On top of a robot vacuum a lidar head spins, and this cap protects it while blocking as little of its view as possible. Heights are from the top face of the ring round the head: the head is 54 mm across and 11.5 mm high, its beam leaves at 4.5 mm, and the cap may rise to 20 mm. The ring is solid between radius 29 and 36 at three places 120 degrees apart, with the deck 7.8 mm below its top face; the robot can drive the cap against a sofa with about 25 N, and 50,000 are needed a year.

The beam needs an open band all round, so the cap is a shallow lid on three posts. Its skirt ends 9 mm above the ring, which puts the beam in the middle of the gap. The top is 2 mm thick with its outside at 15 mm, and the head turns 1.5 mm below it.

Each post is 5 mm wide and starts at a radius of 29.7 mm, clear of the head, so it hides about 10 degrees. Below the ring's face the posts step down to pegs of 4.9 x 4.6 mm that go through the ring almost to the deck. A screw from under the deck pulls each one down and clamps the ring too, with nothing to see from above.

A 25 N push 12 mm above the ring gives each peg 100 N mm, or about 6 MPa, which suits ABS. Cap and posts come out of one injection mould, parted at the skirt's edge.

CAD program (FreeCAD, mm):

```python
"""Turret cap. Z is up from the floor: the ring's top face is at z = 87, and the head turns about x = 70, y = 0."""

from math import cos, radians, sin, sqrt, tan
import FreeCAD as App
import Part
from FreeCAD import Vector

DRAFT, WALL = 0.6, 2.0


def polar(r, angle, about=(0, 0)):
    return about[0] + r * cos(radians(angle)), about[1] + r * sin(radians(angle))


PILOT_22 = 1.76
DECK = 79.2
TURRET = (70, 0)
CAP_R = 36
RING_TOP = 87
CAP_SKIRT = 96
CAP_TOP = 102
CAP_POSTS, CAP_PEG = [polar(32.6, a, TURRET) for a in (0, 120, 240)], (30.2, 35.1, -2.3, 2.3)


def rect(x0, x1, y0, y1, r, z):
    corners = [(x1 - r, y0 + r, -90), (x1 - r, y1 - r, 0), (x0 + r, y1 - r, 90), (x0 + r, y0 + r, 180)]
    arcs = [[Vector(*polar(r, start + a, (x, y)), z) for a in (0, 45, 90)] for x, y, start in corners]
    edges = []
    for arc, following in zip(arcs, arcs[1:] + arcs[:1]):
        edges.append(Part.Arc(*arc).toShape())
        edges.append(Part.LineSegment(arc[2], following[0]).toShape())
    return Part.Wire(edges)


def grown(box, by):
    return box[0] - by, box[1] + by, box[2] - by, box[3] + by


def prism(box, r, z0, z1, draft=DRAFT):
    """Extrudes an outline from z0 to z1; it narrows on the way by the draft."""
    inset = abs(z1 - z0) * tan(radians(draft))
    return Part.makeLoft([rect(*box, r, z0), rect(*grown(box, -inset), r - inset, z1)], True, True)


def turned(r0, r1, z0, z1, rounding):
    """A cone about the turret's axis, with its top edge rounded."""
    cone = Part.makeCone(r0, r1, z1 - z0, Vector(*TURRET, z0))
    return cone.makeFillet(rounding, [e for e in cone.Edges if e.CenterOfMass.z > z1 - 0.01])


def pilot(place, mouth, end, d=PILOT_22):
    depth = end - mouth
    return Part.makeCone(d / 2, d / 2 - depth * tan(radians(0.55)), depth, Vector(*place, mouth))


under = CAP_TOP - WALL
cap = turned(CAP_R, CAP_R - 0.1, CAP_SKIRT, CAP_TOP, 2.5)
cap = cap.cut(turned(CAP_R - 2, CAP_R - 2.05, CAP_SKIRT, under, 0.8))

post = prism(grown(CAP_PEG, 0.5)[:2] + grown(CAP_PEG, 0.2)[2:], 0.8, under + 0.3, RING_TOP)
peg = prism(CAP_PEG, 0.8, RING_TOP, DECK + 0.1)
posts = []
for i in range(len(CAP_POSTS)):
    for solid in (post, peg):
        turned_post = solid.rotated(Vector(0, 0, 0), Vector(0, 0, 1), i * 360 / len(CAP_POSTS))
        posts.append(turned_post.translated(Vector(*TURRET, 0)))
cap = cap.multiFuse(posts).removeSplitter()

for place in CAP_POSTS:
    cap = cap.cut(pilot(place, DECK + 0.1, CAP_SKIRT))

result = cap
Part.show(result)
```
